When the robot's lid is slammed, a striker on its left side drops into a latch. Your part holds that striker to the lid.

Coordinates: x left from the midline, y rearward from the wheelbase's middle, z above ground. The striker's plate is 72 mm long (along y), 25 mm wide and 4 mm thick, centred at x = 350, y = −250, with its top at z = 896. Two 3.5 × 16 mm tapping screws hold it from below, 56 mm apart along y. The lid's side is 5 mm ABS with its edge at z = 879. Its inner face follows the given surface and leans in from about x = 384 at the edge to about 368 at z = 932. The outside must stay unmarked.

Somebody tugging at the lid's front corner with 200 N pulls the striker down with 240 N. Expect 60 °C in summer. Yearly need: 60.

The striker hangs about 30 mm inside a curved wall that may not be drilled, so the part is a bracket: a shelf for the plate and a flange for glue. It is printed in PA12 powder, since the flange must match the lid's curve to a 0.1 mm glue line and only 60 are made a year.

The shelf is 72 mm long, like the striker, and 14 mm thick. The screws go 12 mm deep into 2.8 mm pilot holes that pass right through.

The pull acts beside the wall and tries to peel the flange off. I therefore let the flange run both below and above the shelf, from z = 881 to 932. At 240 N and 30 mm the moment is 7.2 Nm; over a glued face 72 mm long and 51 mm high that peaks at about 0.23 MPa. A 4 mm radius eases the corner above the shelf.

The model, in CadQuery:

```python
"""Left keeper pad."""

import math
import cadquery as cq

WALL = 5  # formed ABS
BOND = 0.1  # bond line on a tool face
SKIN_ROWS = [(130, 425, -936, 740), (290, 421, -936, 746), (450, 416, -934, 750), (610, 410, -916, 750),
             (760, 401, -894, 748), (880, 391, -870, 738), (965, 363, -816, 698), (1023, 294, -714, 602),
             (1052, 185, -517, 410), (1062, 71, -247, 143), (1065, 0, -50, -50)]
SKIN_PLAN = [(0.2, 0), (0.58, 0), (0.88, 0.055), (0.985, 0.13), (1, 0.25), (1.01, 0.4), (1, 0.55), (1, 0.7),
             (1.005, 0.84), (1, 0.915), (0.89, 0.975), (0.58, 0.996), (0.2, 1)]
WAIST_Z, LID_Z = 868, 879
PILOT_D = 2.8
HOOP = 25
HOOP_X = 350
GUARD_LOCK = (40, 25, 24)
KEEPER_T = 4
LID_LOCK_Y = -250
KEEPER_PAD_T = 14
EAR = 8
SIDES = (1, -1)  # left, right


def both_sides(half):
    """Completes an outline of which the +x half is given."""
    return [*half, *[(-x, *rest) for x, *rest in reversed(half) if x]]


SKIN_RING = both_sides(SKIN_PLAN)


def blend(points, s, closed=False):
    """A point of the cubic B-spline over control points."""
    k = math.floor(s) if closed else min(max(math.floor(s), 0), len(points) - 4)
    f = s - k
    weights = ((1 - f) ** 3, 3 * f ** 3 - 6 * f * f + 4, -3 * f ** 3 + 3 * f * f + 3 * f + 1, f ** 3)
    return [sum(w * points[(k + j) % len(points)][i] for j, w in enumerate(weights)) / 6 for i in range(len(points[0]))]


def skin_point(around, up):
    z, half, front, rear = blend(SKIN_ROWS, up)
    x, y = blend(SKIN_RING, around, closed=True)
    return cq.Vector(half * x, front + (rear - front) * y, z)


def skin_slopes(around, up):
    return ((skin_point(around + 0.01, up) - skin_point(around - 0.01, up)) * 50,
            (skin_point(around, up + 0.01) - skin_point(around, up - 0.01)) * 50)


def skin_normal(around, up):
    along, rising = skin_slopes(around, up)
    return along.cross(rising).normalized()


def skin(depth=0):
    """The whole body as one solid, so far under its outer surface."""
    levels, count, sections = 2 * (len(SKIN_ROWS) - 3), 2 * len(SKIN_RING), []
    for level in range(levels + 1):
        places = [(11.5 + k / 2, level / 2) for k in range(count)]
        points = [skin_point(*p) - skin_normal(*p) * depth for p in places]
        if level in (0, levels):
            points = [cq.Vector(p.x, p.y, points[0].z) for p in points]
        edge = cq.Edge.makeSpline(points, periodic=True, parameters=list(range(count + 1)))
        sections.append(cq.Wire.assembleEdges([edge]))
    return cq.Solid.makeLoft(sections)


def make_left_keeper_pad():
    x, z = HOOP_X - HOOP / 2, WAIST_Z + GUARD_LOCK[2] + KEEPER_T
    pad = (
        cq.Workplane("XZ", origin=(0, LID_LOCK_Y + STRIKER_LENGTH / 2, 0))
        .polyline([(x, z), (370, z), (374, LID_Z + 2), (400, LID_Z + 2), (400, z + 36), (356, z + 36),
                   (358, z + KEEPER_PAD_T), (x, z + KEEPER_PAD_T)])
        .close()
        .extrude(STRIKER_LENGTH)
        .edges(cq.selectors.NearestToPointSelector((358, LID_LOCK_Y, z + KEEPER_PAD_T)))
        .fillet(4)
        .intersect(cq.Workplane(obj=skin(WALL + BOND)))
    )
    pilots = (
        cq.Workplane("XY", origin=(0, 0, z))
        .pushPoints([(HOOP_X, LID_LOCK_Y + k) for k, _ in LOCK_SCREWS])
        .circle(PILOT_D / 2)
        .extrude(KEEPER_PAD_T)
    )
    return pad.cut(pilots)


def ears(at, size):
    """Where the latch's two screws lie, from its middle and size; the striker's lie in line with them."""
    return [(at[0] + s * (size[0] / 2 + EAR), at[1]) for s in SIDES]


LOCK_SCREWS = ears((0, 0), GUARD_LOCK)
STRIKER_LENGTH = GUARD_LOCK[0] + 4 * EAR

result = make_left_keeper_pad()
```
